At each end of a toy's battery circuit this contact joins an AA cell to a soldered lead and carries up to 0.55 A. Measured from the well's floor under the cell's axis: the axis is 7.35 mm up; the well's side wall has a groove that ends 8.85 mm to one side, and a divider stands 7.37 mm to the other; the space against the end wall is 1.1 mm thick and 14.8 mm high; at the circuit's plus end two plastic ribs, 1.2 to 1.4 mm thick, 9 mm high and centred 3.85 mm either side, stand 1 mm out from that wall and must end up 0.6 mm proud of the contact; a slot of 4 x 1.1 mm leads through the 2 mm floor to the lead's side. One contact meets the cell's 5.5 mm pip and the other carries a 5 mm spring, one form should do for both, and 100,000 are needed a year.

The ribs must end up 0.6 mm proud and stand 1 mm out, so the plate is 0.4 mm thick. I blank it from mild steel strip, which bends and solders easily, and nickel-plate it against rust and poor contact.

It is 15.6 mm wide and 12 mm high, with 0.3 mm to spare at the groove and at the divider. Two notches, 1.8 mm wide and 9.3 mm high, straddle the ribs. Between them remains a tongue 5.9 mm wide, enough for the 5.5 mm pip or the 5 mm spring, so one blank serves both ends. The notches flare at the bottom and the plate's corners are cut off, so that it slides down easily.

A tab 3.4 mm wide passes through the floor and is bent over behind it, away from the cell. That locks the plate without a rivet. The bent part is 5.2 mm long and has a 1.2 mm hole, through which the lead is hooked before soldering.

The part in OpenSCAD (millimetres):

```openscad
// Terminal plate. Its origin is on the well's floor under the cell's axis, midway through the plate's thickness; x points to the divider, y up from the floor and z away from the cell. The tab is bent over behind the well; that of a plate for one bay takes a lead.

$fn = 96;
eps = 0.01;

TRIM_WALL = 2;  // thickness of the well's floor
RIB = 1.0;  // the divider's thickness at its tip
DRAFT = 0.6;  // degrees, of the divider
LEAD_IN = 0.4;  // flare at each side of a notch's mouth
CELL_PITCH = 15.9;
PLATE_T = 0.4;
PLATE_H = 12;
PLATE_TAB = [3.4, 5.2];  // the tab's width, and its reach once bent
TAB_HOLE = [1.2, 3.4];  // diameter, and distance from the bend
WELL_W = 3 * CELL_PITCH - 1.2;
DIVIDER_H = 8;
PLATE_GROOVE = 1.5;
PLATE_PLAY = 0.3;
GUARD_GAP = 6.5;
GUARD_T = 1.2;
GUARD_H = 9;

bays = 1;

// Corners of a notch that straddles the guard rib at x.
function notch(x) =
    let (half = GUARD_T / 2 + PLATE_PLAY, high = GUARD_H + PLATE_PLAY)
    [[x - half - LEAD_IN, 0], [x - half, 1], [x - half, high],
     [x + half, high], [x + half, 1], [x + half + LEAD_IN, 0]];

// A contact plate for one bay or two, from the divider to the groove in the well's wall. Its notches straddle the guard ribs.
module plate_outline(bays) {
    inner = (bays - 0.5) * CELL_PITCH - RIB / 2 - DIVIDER_H * tan(DRAFT) - PLATE_PLAY;
    outer = CELL_PITCH - WELL_W / 2 - PLATE_GROOVE + PLATE_PLAY;
    ribs = [for (k = [0 : bays - 1], s = [-1, 1]) k * CELL_PITCH + s * (GUARD_GAP + GUARD_T) / 2];
    rim = [[inner - 0.6, 0], [inner, 1], [inner, PLATE_H - 1], [inner - 1, PLATE_H],
           [outer + 1, PLATE_H], [outer, PLATE_H - 1], [outer, 1], [outer + 0.6, 0]];
    polygon([each rim, for (x = ribs) each notch(x)]);
}

// The tab, down past the well's floor and bent over behind it, rounded outside the bend.
module tab() {
    w = PLATE_TAB[0];
    end = PLATE_T / 2 + PLATE_TAB[1];
    low = -TRIM_WALL - PLATE_T;
    r = PLATE_T * 0.95;
    rotate([90, 0, 90])
        linear_extrude(w, center = true)
            polygon([
                [1, -PLATE_T / 2], [1, PLATE_T / 2],
                [-TRIM_WALL, PLATE_T / 2], [-TRIM_WALL, end], [low, end],
                for (a = [180 : 3.75 : 270]) [low + r + r * cos(a), -PLATE_T / 2 + r + r * sin(a)]
            ]);
}

difference() {
    union() {
        linear_extrude(PLATE_T, center = true)
            plate_outline(bays);
        mirror([0, 0, bays == 1 ? 0 : 1])
            tab();
    }
    if (bays == 1)
        translate([0, -TRIM_WALL + eps, PLATE_T / 2 + TAB_HOLE[1]])
            rotate([90, 0, 0])
                cylinder(d = TAB_HOLE[0], h = PLATE_T + 2 * eps);
}
```
